- Aims a floor sensor at the front corner of an indoor robot, so that it notices a stair edge.
- Datum: a point on the bottom plate's top face under the sensor; y is the direction of view, z up.
- Sensor: 40 x 16 x 12 mm, 10 g. It looks out of the middle of its underside and is fixed by two M4 screws 28 mm apart.
- The middle of that underside lies at z = 10, and the beam points 40 degrees below level.
- The plate has a slot for the beam, 16 mm wide, from y = 2 out through the plate's edge at about y = 18, and M4 threads at (±12, -24).
- The sensor must come off without disturbing its aim.
- Dry, some vibration; 30 a year.

Only the angle matters here; the load is 10 g. A bent sheet bracket could hold it, but the beam has to leave through the seat itself, and a sintered PA12 block gives seat, opening and foot in one piece without a tool.

The block is a wedge as long as the sensor, 40 mm, with its seat sloped at 50 degrees. A 16 mm gap through the middle matches the plate's slot and lets the beam out, leaving one wedge under each flange.

Each wedge takes a heat-set M4 insert, so the sensor can be changed repeatedly while the mount keeps its aim. The insert has 3.5 mm of nylon on either side.

A 3 mm foot runs back to the plate's threads. The tilted sensor leans back to y = -14, so the screw heads, which begin at -20, stay free for a driver.

The part in CadQuery (millimetres):

```python
"""Cliff mount."""

import cadquery as cq

CLEAR = {3: 3.4, 4: 4.5, 5: 5.5, 6: 6.6, 8: 9}
INSERT_L = {3: 4, 4: 6}
CLIFF_SENSOR = (40, 16, 12)
CLIFF_FRONT = (306, 231, 75, 10)  # front sensor: x, y and heading on the robot, then the seat's height over the plate; this mount uses the height alone
CLIFF_TILT = 50

CLIFF_SEAT = cq.Plane(cq.Location((0, 0, CLIFF_FRONT[3]), (CLIFF_TILT, 0, 0)))
CLIFF_MOUNT_HOLES = [(-12, -24), (12, -24)]
# Two screws hold a narrow unit down by its flanges
CLIFF_HOLES = [(-(CLIFF_SENSOR[0] / 2 - 6), 0), (CLIFF_SENSOR[0] / 2 - 6, 0)]
nose = 12

length, width, _ = CLIFF_SENSOR
low, high = (CLIFF_SEAT.toWorldCoords((0, y, 0)).toTuple()[1:] for y in (-width / 2, width / 2))

mount = (
    cq.Workplane("YZ")
    .polyline([(-30, 0), (nose, 0), (nose, high[1] - 6), high, low, (low[0], 3), (-30, 3)])
    .close()
    .extrude(length / 2, both=True)
)
gap = (
    cq.Workplane("XY")
    .box(16, nose - (low[0] + 1), high[1], centered=(True, False, False))
    .translate((0, low[0] + 1, 0))
)

# Seats for heat-set inserts, with room below for the screw's tip.
insert_holes = (
    cq.Workplane(CLIFF_SEAT)
    .pushPoints(CLIFF_HOLES)
    .circle((4 + 1) / 2)
    .extrude(-(INSERT_L[4] + 3))
)
mount_holes = (
    cq.Workplane("XY")
    .pushPoints(CLIFF_MOUNT_HOLES)
    .circle(CLEAR[4] / 2)
    .extrude(3)
)

result = mount.cut(gap).cut(insert_holes).cut(mount_holes)
```
